- Keeps water out of a mated power plug, to IP67.
- Sits in a groove of Ø9.2, 3.3 mm wide, round a plastic nose of Ø10.7.
- The nose enters a smooth collar bore of Ø11. It can lie off centre by 0.15 mm.
- The plug is pushed on and pulled off by hand and may turn all the way round while mated, so drag must stay low.
- −40 to +110 °C.
- 200,000 a year, each slipped on over the nose without tools.

The seal must stay soft at −40 °C and survive 110 °C, which points to silicone. It is compression moulded and parted at an end face, so no flash crosses the sealing ribs.

- The bore is 8.9 mm, stretched about 3% on the Ø9.2 seat, so the ring stays put when the plug is pulled.
- Two narrow ribs, 1.4 mm apart, touch the collar. They drag less than a full-width band, and the second backs up the first.
- The ribs are Ø11.4 free and about Ø11.6 once stretched. The Ø11 bore squeezes them by 0.3 mm a side, a quarter of the 1.2 mm height. That is twice the nose's side play, so the far side still seals.
- The base is 0.5 mm thick and lies below the nose's surface.
- At 2.8 mm wide, the ring leaves 0.5 mm of the groove free for the squeezed rubber.

CAD program (build123d, mm):

```python
"""Nose seal."""

from build123d import *

SEAL_BORE, SEAL_D, SEAL_W, SEAL_BASE, SEAL_RIB_W, SEAL_RIB_PITCH = 8.9, 11.4, 2.8, 0.5, 1.2, 1.4

base_r = SEAL_BORE / 2 + SEAL_BASE
with BuildPart() as seal:
    with BuildSketch(Plane.XZ):
        with Locations((base_r - SEAL_BASE / 2, 0)):
            Rectangle(SEAL_BASE, SEAL_W)
        for z in (-SEAL_RIB_PITCH / 2, SEAL_RIB_PITCH / 2):
            with BuildLine():
                rib = Spline((base_r, z - SEAL_RIB_W / 2), (SEAL_D / 2, z), (base_r, z + SEAL_RIB_W / 2))
                Line(rib @ 1, rib @ 0)
            make_face()
    revolve(axis=Axis.Z)

result = seal.part
```
